Type and serial number of a linear slide, a printed block of 25 x 15 mm, have to be readable on its end face. That face is flat black anodised aluminium, 45 mm wide. A 13.5 mm opening is centred across it, and inside this a turning nut ends 0.7 mm below the surface. Two screw heads in 8 mm counterbores lie 27 mm below the opening's centre, 10 mm to each side, and must stay accessible. The face ends 14 mm above the opening's centre. It is used in a dry workshop, and 1,500 are wanted each year.

The printed block wants a margin, so I make the label 30 x 20 mm, which leaves 2.5 mm all round. Between the counterbores and the opening there are only about 16 mm of free height. The label has to lap one or the other, and the screws must stay free. With its top edge on the opening's centre, it ends 3 mm above the counterbores.

The film then bridges half of the opening over a turning nut, so it must stay flat. White PET, 0.2 mm thick, is stiff enough for that short span, and more than 500 mm² of adhesive still lies on metal.

It is cut on a steel-rule die. The 2 mm corner radii suit the bent rule and give no sharp corner to lift.

The model, in CadQuery:

```python
"""Label."""

import cadquery as cq

LABEL_W, LABEL_H, LABEL_R, LABEL_T = 30, 20, 2, 0.2

result = (
    cq.Workplane("XY")
    .box(LABEL_W, LABEL_H, LABEL_T, centered=(True, True, False))
    .edges("|Z")
    .fillet(LABEL_R)
)
```
